It turns a motor's rotation into the small circle of a tube platform. Datum: motor axis at the motor's mounting face, z up, mm.
- Motor shaft: 8 across, ends at z 22, with a flat 3.5 from the axis facing −x, from z 7 up.
- Platform bearing: bore 12, 6 wide, lower face at z 30, centred 1.5 off the axis toward +x. Other parts set the platform's height, so the bearing must be free to move 1 mm up or down.
- Counterweight: 12 thick plate, underside at z 16, lying toward −x. It has a 15.9 hole centred on the bearing's axis and two M4 countersunk screws at (−4.5,±12).
- The frame's deck ends at z 6 and stands still.
- At 1,800 rpm the bearing pulls with up to 56 N and the counterweight with 89 N.
- 1,500 a year.

Pin, spigot and hub share the bearing's axis, so I turn them in one go from C45 steel. The shaft's bore is then made on the mill, 1.5 mm aside, and that step alone sets the throw.

The pin is 11.975 mm, a sliding fit in the bearing. It starts 1 mm below the ring and ends 1 mm above it, with a 0.8 mm chamfer to lead the platform on.

Below it a 15.5 mm spigot passes through the counterweight. The bore runs 14 mm up and stops at a flat floor that rests on the shaft's end, which fixes the height without measuring. At the thin side 2.2 mm of wall remains round it.

The hub is 34 mm across and 8 mm thick, wide enough for the two M4 threads, and clears the deck by 2 mm. An M4 set screw through it bears on the shaft's flat and so fixes the angle.

CAD program (CadQuery, mm):

```python
"""Eccentric."""

import cadquery as cq

THROW = 1.5
CHASSIS_Z = 30
CHASSIS_H = 42
CHASSIS_DECK = 6
CHASSIS_TOP = CHASSIS_Z + CHASSIS_H
MOTOR_Z = CHASSIS_TOP - CHASSIS_DECK
SHAFT_D = 8
SHAFT_L = 22
DRIVE_BEARING = (12, 24, 15.8)
BEARING_W = 6
FIT = 0.025
PIN_D = DRIVE_BEARING[0] - FIT
CRANK_H = 23.5
CUP_H = 6.5
CUP_FLOOR = 1
HUB_D, HUB_H, HUB_Z, SPIGOT_D, PIN_FLOAT, PIN_LEAD = 34, 8, CHASSIS_TOP + 2, 15.5, 1, 0.8
HUB_BORE_L = MOTOR_Z + SHAFT_L - HUB_Z  # the bore's floor sits on the shaft's end
WEIGHT_SCREWS = [(-6, -12), (-6, 12)]
ORBIT_Z = CHASSIS_TOP + CRANK_H + BEARING_W + CUP_FLOOR - CUP_H


def make_eccentric():
    """Turned about its crank pin, which is free to slide in its bearing; the bore for the motor's shaft lies one throw aside.

    The origin is on the pin's axis at the hub's underside, which is x 1.5, z 8 from the brief's datum.
    """
    hub = (
        cq.Workplane("XY")
        .circle(HUB_D / 2)
        .extrude(HUB_H)
        .faces(">Z")
        .workplane()
        .circle(SPIGOT_D / 2)
        .extrude(ORBIT_Z - HUB_Z - PIN_FLOAT - HUB_H)
        .faces(">Z")
        .workplane()
        .circle(PIN_D / 2)
        .extrude(BEARING_W + 2 * PIN_FLOAT)
        .faces(">Z")
        .edges()
        .chamfer(PIN_LEAD)
    )
    bore = cq.Workplane("XY", origin=(-THROW, 0, 0)).circle(SHAFT_D / 2 + 0.01).extrude(HUB_BORE_L)
    screws = cq.Workplane("XY").pushPoints(WEIGHT_SCREWS).circle(2).extrude(HUB_H)
    grub = cq.Workplane("YZ", origin=(-THROW, 0, HUB_H / 2)).circle(2).extrude(-HUB_D)
    return hub.cut(bore).cut(screws).cut(grub)


result = make_eccentric()
```
